This plate carries a cinema camera in a stabilised mount.

Datum: x across from the lens axis, y rearward from the tilt axis.
- It rests on two bars, 8 mm wide and 88 long, at x = ±30. They have M3 threads at y = ±7. They grip two round cross tubes, 16 in diameter, which run across under the plate at y = ±32 with their tops 2 mm below it.
- The camera's base is flat and 64 wide. Two 1/4-20 holes, 9 deep, lie at y = -4.5 and 13.5 when balanced. It must slide 10 mm each way along y.
- In front, a lens-rod bracket stands on the plate, with M3 threads at x = 27 and 41, y = -67. Rod and focus motor weigh about 0.35 kg, centred near y = -105.
- A motion sensor, 26 x 22, is bonded underneath at x = -2, y = -68, and must move with the camera.
- The camera set weighs 4.6 kg; allow 3 g. Camera and lens are 4.25 kg of it, centred about 95 above the plate. The mount tilts them until they look straight down.
- It has to be light, as the motors swing it. 20 a year.

The camera's base reaches 32 to each side and the bars lie at 30, so with the camera level the weight goes almost straight down, and the plate can be thin and open.

When the camera looks straight down, it hangs on its two screws. At 3 g that is 125 N, 95 above the plate, or 12 N m. It tips the base about its front edge, 14 mm ahead of the first screw, and pulls the screws with about 140 and 310 N. The two ribs beside the slot, each 5.6 wide, span some 67 mm and take up to 6.4 N m together, or 150 MPa. 6061-T6 yields at 240 or more, so they hold.

I mill it from 4.76 mm 6061-T6, 96 x 132. A standard 12.7 mm camera screw then enters about 8 mm into a hole 9 deep.

One slot, 6.8 wide and 45 long, serves both camera screws. Its end centres are 38.2 apart and the screws 18, which gives 10 mm each way. With cap heads, 9.5 across and 6.35 high, the rear screw would meet the rear cross tube after 7 mm of rearward travel, 3 mm short of the need. I therefore fit camera screws with button heads, 11.1 across and 3.4 high, which pass the tube at the full 10 mm; a ball-end key tightens them there. The four M3 screws to the bars have button heads, 1.65 high, and sit 2 mm deep in 6 mm counterbores, so the camera slides over them.

Windows remove metal wherever nothing stands. In front they leave a closed area for the sensor and a strip 22 wide toward the bracket. The narrowest place there has 28 mm of width. Focus motor and rod bend it by about 0.8 N m at 3 g, or 8 MPa.

The part in CadQuery (millimetres):

```python
"""Camera stage."""

import cadquery as cq

CLEAR = {2.5: 2.9, 3: 3.4, 4: 4.5, 5: 5.5}
HEAD_HOLE = 6  # for the head of an M3 screw
HUB_CORNER = 4
RAIL_CLAMP_X = 30
STAGE_SCREW_Y = 7
STAGE_W, STAGE_FRONT, STAGE_BACK, STAGE_T, STAGE_SLOT, STAGE_SINK = 96, -84, 48, 4.76, 6.8, 2
LENS_X = -14
CAMERA_Y = 36.5
CAMERA_SCREWS = (-41, -23)
ROD_X = 20
ROD_Y = -59
BRACKET_T = 16
BRACKET_SCREW = 7


def four(x, y):
    return [(-x, -y), (x, -y), (x, y), (-x, y)]


def window(x0, y0, x1, y1):
    """A cutter for a window with rounded corners."""
    return (
        cq.Workplane("XY", origin=((x0 + x1) / 2, (y0 + y1) / 2, 0))
        .rect(x1 - x0, y1 - y0)
        .extrude(STAGE_T)
        .edges("|Z")
        .fillet(HUB_CORNER)
    )


def bracket_screws():
    return [(ROD_X - LENS_X + s * BRACKET_SCREW, ROD_Y - BRACKET_T / 2) for s in (-1, 1)]


part = (
    cq.Workplane("XY", origin=(0, (STAGE_FRONT + STAGE_BACK) / 2, 0))
    .rect(STAGE_W, STAGE_BACK - STAGE_FRONT)
    .extrude(STAGE_T)
    .edges("|Z")
    .fillet(5)
    .faces(">Z")
    .workplane(origin=(0, 0, STAGE_T))
    .pushPoints([(0, CAMERA_Y + sum(CAMERA_SCREWS) / 2)])
    .slot2D(45, STAGE_SLOT, 90)  # the camera slides 10 each way for balance, on button-head screws that pass the rear cross tube
    .cutThruAll()
    .faces(">Z")
    .workplane(origin=(0, 0, STAGE_T))
    .pushPoints(bracket_screws())
    .hole(CLEAR[3])
    .faces(">Z")
    .workplane(origin=(0, 0, STAGE_T))
    .pushPoints(four(RAIL_CLAMP_X, STAGE_SCREW_Y))
    .cboreHole(CLEAR[3], HEAD_HOLE, STAGE_SINK)
)

for side_window in (window(9, -19, 23, 42), window(29, 15, 43, 42)):
    part = part.cut(side_window).cut(side_window.mirror("YZ"))
part = part.cut(window(-42, -55, 26, -26)).cut(window(-42, -79, -18, -61))

result = part
```
